We need the link between a carbon tube and the threaded stud of a ball joint, at both ends of nine robot rods: eighteen a year. Measure from the ball's centre. The stud's M5 thread starts at 21.5 mm and ends at 31 mm. Just before it, a hexagon collar, 8 mm across flats, ends in a flat face at 20 mm, and your part must seat hard on that face. The tube is 8 mm outside and starts at 46.5 mm. It must be free to shift 0.5 mm endwise while the rod is set to length, and is then fixed for good. The rod carries up to 910 N, push or pull. The stud must unscrew for service without twisting the tube. Keep it light, since it moves with the robot.

A carbon tube can't be threaded or clamped hard, so I bond it. The sleeve's bore is 8.1 mm, which leaves 0.05 mm of epoxy all round, and 30 mm long. About 740 mm² of glue then carries 910 N at 1.2 MPa. The bore's floor lies at 46 mm, which gives the tube its 0.5 mm of float.

The piece is turned from 14 mm 6061 bar, light and of the finished diameter already. At the other end an M5 thread grips 9 mm of stud. A 5.3 mm mouth, 2 mm deep, clears the thread's run-out, so the end face really seats on the collar. That face is 10 mm across, just more than the collar's corners, and widens to 14 mm over 7 mm.

Two flats, 12 mm apart, take a spanner, so the tightening torque never reaches the tube.

The model, in FreeCAD:

```python
"""Rod sleeve. Screws onto the stud, up to its collar, and is bonded over the tube."""

import FreeCAD as App
import Part
from FreeCAD import Vector

FLATS_LENGTH = 8
STUD_D = 5
SLEEVE_D, SLEEVE_NOSE, SLEEVE_TAPER, SLEEVE_START, SLEEVE_END = 14, 10, 7, 20, 76
SLEEVE_THREAD, SLEEVE_MOUTH, SLEEVE_MOUTH_DEPTH, SLEEVE_FLATS, SLEEVE_FLATS_AT = 14, 5.3, 2, 12, 33
TUBE_D = 8
TUBE_START = 46
GLUE_GAP = 0.1
COARSE = {3: 0.5, 4: 0.7, 5: 0.8, 6: 1, 8: 1.25}


def half_section(*points):
    """The section of a turned piece from (radius, z) corners."""
    corners = [Vector(r, 0, z) for r, z in points]
    return Part.Face(Part.makePolygon(corners + corners[:1]))


def cut_flats(body, across, at, d):
    """Two flats for a spanner, looking along y."""
    for y in (-1, 1):
        corner = Vector(-d / 2, y * (across + d) / 2 - d / 2, at - FLATS_LENGTH / 2)
        body = body.cut(Part.makeBox(d, d, FLATS_LENGTH, corner))
    return body


seat, core, thread_end, mouth_end = (TUBE_D + GLUE_GAP) / 2, (STUD_D - COARSE[STUD_D]) / 2, SLEEVE_START + SLEEVE_THREAD, SLEEVE_START + SLEEVE_MOUTH_DEPTH
section = half_section((SLEEVE_MOUTH / 2, SLEEVE_START), (SLEEVE_NOSE / 2, SLEEVE_START), (SLEEVE_D / 2, SLEEVE_START + SLEEVE_TAPER), (SLEEVE_D / 2, SLEEVE_END - 1), (SLEEVE_D / 2 - 1, SLEEVE_END),
                       (seat + 0.3, SLEEVE_END), (seat, SLEEVE_END - 0.3), (seat, TUBE_START), (core, TUBE_START), (core, thread_end), (STUD_D / 2, thread_end), (STUD_D / 2, mouth_end),
                       (SLEEVE_MOUTH / 2, mouth_end))
sleeve = section.revolve(Vector(0, 0, 0), Vector(0, 0, 1), 360)
sleeve = cut_flats(sleeve, SLEEVE_FLATS, SLEEVE_FLATS_AT, SLEEVE_D)

result = sleeve
Part.show(result)
```
